- Anchors one end of an air muscle beside a leg frame.
- Leg frame: aluminium plate, 12 mm thick, with a reamed 14 mm hole. Datum: the plate's outer face. Both faces can be reached with a spanner.
- Muscle: an eye, 14 mm wide with a 10 mm bore, whose middle runs 53 mm out from the datum. It swings a little with each step and must come off for service.
- Load: 800 N across the stud at the eye, pulsing with every stride. The stud must not work loose.
- Greased eye, indoor air.
- Yearly need: 24.

The pull acts 53 mm from the plate and tilts the stud with 800 N x 53 mm = 42 N m, again and again. A thread in 12 mm of aluminium could work loose, so the stud is bolted through.

A hexagon collar, 24 mm across and 6 high, bears on the face. A 13.96 mm pilot fills the hole, and an M12 thread takes a washer and lock nut behind. At 60 N m the nut clamps with about 25 kN, so the collar stays seated. The relief beside the thread, 9.55 mm across, then carries 350 MPa. That rules out mild steel; tempered 42CrMo4, turned from hexagon bar, takes it.

The shank is 16 mm and flares toward the collar. Where the flare begins, 31 N m gives 78 MPa.

A shoulder at 45.5 mm and a clip groove hold the eye with 0.6 mm of play on either side, on a 9.92 mm journal.

The part in build123d (millimetres):

```python
"""Middle stud."""

from functools import cache
from build123d import *

PITCH = {3: 0.5, 4: 0.7, 5: 0.8, 6: 1.0, 8: 1.25, 10: 1.5, 12: 1.75, 16: 2.0}
LEAD_IN = 0.5
SLOT_T = 25.8
PLATE_T = 12
PLATE_FACE = SLOT_T / 2 + PLATE_T
MUSCLE_PLANES = {"Short stud": 43, "Middle stud": 78, "Long stud": 113}
CONNECTOR_W = 14
CONNECTOR_EYE = 10
STUD_PLAY = 0.6
STUD_COLLAR, STUD_SHANK, STUD_PILOT, STUD_M, STUD_WASHER_T = (24, 6), 16, 14, 12, 2.5  # the middle and long studs are bolted through, with 60 N m on the nut
STUD_THREAD = (-PLATE_T - 1.5, -PLATE_T - STUD_WASHER_T - 16.5)
TOP_VIEW = Plane.XY
FRONT_VIEW = Plane.XZ


def outline(points):
    """A polygon through (u, v), or (u, v, corner radius)."""
    with BuildSketch() as s:
        Polygon(*[p[:2] for p in points], align=None)
        for p in points:
            if len(p) > 2:
                fillet(s.vertices().sort_by_distance((p[0], p[1], 0))[0], p[2])
    return s.sketch


def hexagon(across):
    with BuildSketch() as s:
        RegularPolygon(across / 2, 6, major_radius=False)
    return s.sketch


def slab(view, sketch, span, mode=Mode.ADD):
    """Extrudes a sketch, drawn in that view, between two values of the third coordinate."""
    axis = Vector(*map(abs, view.z_dir))
    extrude(Pos(axis * min(span)) * (view * sketch), abs(span[1] - span[0]), dir=axis, mode=mode)


def turned(points, mode=Mode.ADD):
    """Revolves a half section of (radius, z) about z."""
    revolve(FRONT_VIEW * outline(points), Axis.Z, mode=mode)


def stud_shoulder(kind):
    return MUSCLE_PLANES[kind] - CONNECTOR_W / 2 - STUD_PLAY - PLATE_FACE


def stud_journal(kind):
    """The half section of a journal for a muscle's eye, with a groove for a clip DIN 6799, from its shoulder to its tip."""
    neck, r = stud_shoulder(kind), CONNECTOR_EYE / 2 - 0.04
    clip = neck + CONNECTOR_W + 2 * STUD_PLAY
    return [(r, neck), (r, clip), (4, clip), (4, clip + 1.05), (r, clip + 1.05), (r, clip + 3), (r - LEAD_IN, clip + 3 + LEAD_IN), (0, clip + 3 + LEAD_IN)]


def bolted_stud(kind):
    """An anchor that stands far out: its nut draws a wide collar onto the plate, and a pilot fills the hole."""
    (across, high), shank, pilot, m, c = STUD_COLLAR, STUD_SHANK / 2, STUD_PILOT / 2 - 0.02, STUD_M / 2, LEAD_IN
    (start, tip), relief = STUD_THREAD, m - 0.7 * PITCH[STUD_M]
    step = start + 3
    with BuildPart() as p:
        slab(TOP_VIEW, hexagon(across), (0, high))
        turned([(0, tip), (relief, tip), (m, tip + m - relief), (m, start), (relief, start), (relief, step), (pilot - c, step), (pilot, step + c), (pilot, 0), (0, 0)])
        turned([(0, high), (shank + 2, high), (shank, high + 8, 20), (shank, stud_shoulder(kind)), *stud_journal(kind)])
    return p.part


@cache
def make_middle_stud():
    return bolted_stud("Middle stud")


result = make_middle_stud()
```
